- Needed: 150 a year, for the back of a robotic ring finger's tip segment.
- It clamps the hinge strip, hides a spring and a cord clamp, and stops the joint from bending backward under 1.5 N, 32 mm out.
- Datum: the joint; z toward the tip, x toward the grip from the strip's middle plane.
- The segment's seat is at x = −0.6. A hard nail begins at z = 33, with a slot under it 6.4 mm wide, 1 mm deep along z, from x = −2.7 to −0.6.
- Strip: 1.2 mm thick, ends at z = 16.3, keyed at 5.2.
- Back of the finger: x = −10.5 at the joint, about −8 at z = 19; half width 8.7 to 8 mm.
- M2 inserts at z = 19.3, for this part, and z = 26, for a cord clamp screw with a 4 mm head reaching x = −2.4. The cord arrives at y = 4, z = 21.
- Spring: 3.5 mm across at x = −4.5, anchored at z = 13.
- The joint's bearing cheek, on the knuckle side, is 8.4 mm wide and reaches x = −2.75 and z = 0.
- The neighbouring cover is fitted later.

There is room for one screw, 19.3 mm from the joint, so the far end needs another hold. A tongue 6 mm wide, 2 mm thick and 0.8 mm long slides under the nail. The notch for the bearing cheek is 1.4 mm long, which leaves room for that slide.

Near the joint a bead 1.2 mm wide squeezes the strip by 0.15 mm, and the underside around it stands 0.1 mm clear. Beyond the strip the cover rests on the segment.

The joint end touches its neighbour only at the back, where 1.5 N × 32 mm gives about 5 N on the stop. A tunnel 5 mm wide, ending at z = 16.2, clears the spring and its anchor. A pocket to x = −3.2 leaves 0.8 mm over the clamp screw and extends sideways for the cord.

The cover is printed in PLA on its joint end, which keeps the visible back smooth and the tunnel upright.

The part in CadQuery (millimetres):

```python
"""Ring distal cover."""

import math
import cadquery as cq

FIT = 0.2  # clearance of printed pieces, a side
DISTAL, COVER, JOINT = 42.5, 33, 10.5  # lengths of the distal segment and its cover; cover's height at the middle joint
BACK_FULLNESS = 2.7
JOINT_HALF = 8.7
LIGAMENT_HALF = 0.6
SQUEEZE, BEAD_WIDTH, COVER_CLEAR = 0.15, 1.2, 0.1  # a cover squeezes its ligament under one bead at each joint and stands clear of the rest
KEY_AT = 5.2
TAIL = 16.3
BEARING_HALF = 4.2
COVER_GAP, COVER_RELIEF = 0.05, 0.5  # covers meet at the back as stops, and stand off at the ligament
SADDLE_R = 2.75
DISTAL_ANCHOR = 13
CHANNEL_HALF, CHANNEL_TOP, CHANNEL_PAST = 2.5, 6.9, 3.2  # spring tunnel in a cover, and its end beyond the anchor
DISTAL_SCREW, DISTAL_HEAD = 19.3, 7.2
CLAMP_SCREW = 26
NOSE_HALF, NOSE_HEIGHT, NOSE_LENGTH = 3, 2, 0.8  # tongue of a distal cover under the nail
M2_CLEAR = 2.4
M2_RECESS = 4.4
COVER_X, BEAD_X = -LIGAMENT_HALF - COVER_CLEAR, SQUEEZE - LIGAMENT_HALF  # underside of a cover, and of its bead
WINDOW_HALF = BEARING_HALF + FIT


def section(z, half, back, front, n_back):
    """A rounded outline, widest at x = 0. n: 2 is an ellipse's corner, 4 a full one."""
    points = []
    for k in range(36):
        c, s = math.cos(math.radians(10 * k)), math.sin(math.radians(10 * k))
        n = 2.1 if c > 0 else n_back
        r = (abs(c) ** n + abs(s) ** n) ** (-1 / n)
        points.append(cq.Vector(r * c * (front if c > 0 else back), r * s * half, z))
    return cq.Wire.assembleEdges([cq.Edge.makeSpline(points, periodic=True, parameters=list(range(37)))])


def eased(rows, count):
    """Rows at even steps, on curves through the given ones that never overshoot them."""
    steps = [math.dist(a, b) for a, b in zip(rows, rows[1:])]
    rates = [[(v - u) / h for u, v in zip(a, b)] for a, b, h in zip(rows, rows[1:], steps)]
    slopes = [rates[0], *([2 * p * q / (p + q) if p * q > 0 else 0 for p, q in zip(a, b)] for a, b in zip(rates, rates[1:])), rates[-1]]
    for i in range(count):
        s, k = i * sum(steps) / (count - 1), 0
        while k < len(steps) - 1 and s > steps[k]:
            s, k = s - steps[k], k + 1
        t, h = s / steps[k], steps[k]
        yield [(1 + 2 * t) * (1 - t) ** 2 * a + t * (1 - t) ** 2 * h * p + t * t * (3 - 2 * t) * b + t * t * (t - 1) * h * q
               for a, b, p, q in zip(rows[k], rows[k + 1], slopes[k], slopes[k + 1])]


def distal_skin(joint, tip):
    rows = [(-1, JOINT_HALF, joint + 0.1, 11, BACK_FULLNESS), (13, 8.4, (joint + 7.3) / 2, 11, BACK_FULLNESS), (tip / 2 + 1, 8.2, 7.6, 9.7, BACK_FULLNESS), (tip - 11, 7.9, 6, 10.4, 2.9),
            (tip - 7, 7.6, 5, 10.4, 3.4), (tip - 4, 6.7, 4.2, 9.7, 3.9), (tip - 2, 5.3, 3.7, 8.5, 4), (tip - 0.7, 3.5, 3.2, 6.9, 3.6), (tip, 1.4, 2.5, 4.6, 2.8)]
    return cq.Workplane(obj=cq.Solid.makeLoft([section(*row) for row in eased(rows, 28)]))


def block(x, y, z):
    return cq.Workplane("XY", origin=(x[0], y[0], z[0])).box(x[1] - x[0], y[1] - y[0], z[1] - z[0], centered=False)


def bead(z):
    """The bead under a cover, in side view from the digit's tip toward its root."""
    return [(x, z + side * BEAD_WIDTH / 2) for x, side in ((COVER_X, 1), (BEAD_X, 1), (BEAD_X, -1), (COVER_X, -1))]


def cover_end(z, side, height):
    return [(COVER_X, z + side * COVER_RELIEF), (-height, z + side * COVER_GAP), (-25, z + side * COVER_GAP)]


side_profile = (
    cq.Workplane("XZ")
    .polyline(cover_end(0, 1, JOINT - 3) + [(-25, COVER - 0.15), (-LIGAMENT_HALF, COVER - 0.15), (-LIGAMENT_HALF, TAIL + 0.5), (COVER_X, TAIL)] + bead(KEY_AT))
    .close()
    .extrude(12, both=True)
)
nose = block((-LIGAMENT_HALF - NOSE_HEIGHT, -LIGAMENT_HALF), (-NOSE_HALF, NOSE_HALF), (COVER - 1, COVER + NOSE_LENGTH))

spring_tunnel = (
    block((-CHANNEL_TOP, 1), (-CHANNEL_HALF, CHANNEL_HALF), (-1, DISTAL_ANCHOR + CHANNEL_PAST))
    .edges("|Z and <X")
    .fillet(1.2)
)

# room to slide its tongue under the nail
cheek_notch = block((-SADDLE_R - FIT, 1), (-WINDOW_HALF, WINDOW_HALF), (-1, NOSE_LENGTH + 3 * FIT))

# room for the cord and its clamp
clamp_room = (
    cq.Workplane("YZ", origin=(-3.2, 0, 0))
    .polyline([(2.6, 17.5), (5.4, 17.5), (5.4, CLAMP_SCREW + 3.4), (-3, CLAMP_SCREW + 3.4), (-3, CLAMP_SCREW - 3), (2.6, CLAMP_SCREW - 3)])
    .close()
    .extrude(3.2)
    .edges("|X")
    .filter(lambda e: abs(e.Center().z - (CLAMP_SCREW - 3)) < 0.01)
    .fillet(1)
    .edges("|X and >Z")
    .fillet(2)
)

# Recess, seat and clearance hole of an M2 screw
seat = (M2_RECESS - M2_CLEAR) / 2
countersink = (
    cq.Workplane("XZ", origin=(-DISTAL_HEAD, 0, DISTAL_SCREW))
    .polyline([(-12, 0), (-12, M2_RECESS / 2), (0, M2_RECESS / 2), (seat, M2_CLEAR / 2), (10, M2_CLEAR / 2), (10, 0)])
    .close()
    .revolve(360, (0, 0, 0), (1, 0, 0))
)

result = (
    distal_skin(JOINT, DISTAL)
    .intersect(side_profile)
    .union(nose)
    .cut(spring_tunnel)
    .cut(cheek_notch)
    .cut(clamp_room)
    .cut(countersink)
)
```
